Four short axles, 160 a year, carry the two track frames of a 500 kg robot on its steel hull. Measured outward from the hull's side, where a cross tube of 40.3 mm bore ends flush, each axle passes through two 8 mm frame plates with 40.3 mm holes (for the rear axles, slots 3 mm longer), at 31 to 39 mm and 171 to 179 mm, and a tube of the same bore that keeps them apart; a cover plate at 203 mm limits the length. The worst load is the whole machine on one axle, 5 kN at 105 mm, in mud and water, and the frame must come off for service.

The load bends the axle most at the hull's side: 5 kN x 105 mm = 525 N m, which on a 40 mm section (6,280 mm³) is 84 MPa. Mild steel bears that and welds readily to the hull, so I turn the axle from S235 bar. Its inner 50 mm plugs into the cross tube. A 56 mm collar, 31 mm long, stands against the hull and gives the inner frame plate its shoulder. The outer end is threaded M40 x 1.5 for a bearing nut, which clamps plates and tube against the collar and lets the frame slide off. The thread's undercut starts 2 mm inside the outer plate, so that the nut bears on the plate and not on the shank. The end stands at 190 mm, clear of the cover.

The part in build123d (millimetres):

```python
"""Stub axle. z runs outward from the robot's middle; the hull's side is at z = 285."""

from build123d import *

TRACK_X = 390
FRAME_IN = 66
FRAME_T = 8
FRAME_OUT = FRAME_IN + FRAME_T
STUB_D = 40
STUB_END = TRACK_X + FRAME_OUT + 11
HULL_X = 285


def outline(points, radius=0):
    with BuildSketch() as shape:
        with BuildLine():
            Polyline(*points, close=True)
        make_face()
        if radius:
            fillet(shape.vertices(), radius)
    face = shape.sketch.face()
    return face if face.normal_at().Z > 0 else -face


def turned(start, outside, inside=(), lead=0.5):
    """Half section about z. outside, inside: (diameter, z where it ends), or (diameter, z, diameter there) for a cone; diameter 0 is solid. lead chamfers both ends."""
    def run(steps, way):
        points, z = [], start
        for d, end, *cone in steps:
            points += [(d / 2, z), ((cone or [d])[0] / 2, end)]
            z = end
        (r0, z0), (r1, z1) = points[0], points[-1]
        if lead and r0 and r0 == points[1][0]:
            points[:1] = [(r0 - way * lead, z0), (r0, z0 + lead)]
        if lead and r1 and r1 == points[-2][0]:
            points[-1:] = [(r1, z1 - lead), (r1 - way * lead, z1)]
        return [p for p, q in zip(points, [None] + points) if p != q]

    return Plane.XZ * outline(run(outside, 1) + run(inside or [(0, outside[-1][1])], -1)[::-1])


face = TRACK_X + FRAME_OUT
with BuildPart() as stub:
    revolve(turned(HULL_X - 50, [(STUB_D, HULL_X), (56, TRACK_X - FRAME_OUT), (STUB_D, face - 2), (STUB_D - 2.5, face + 1), (STUB_D, STUB_END)], lead=1), Axis.Z)

result = stub.part
```
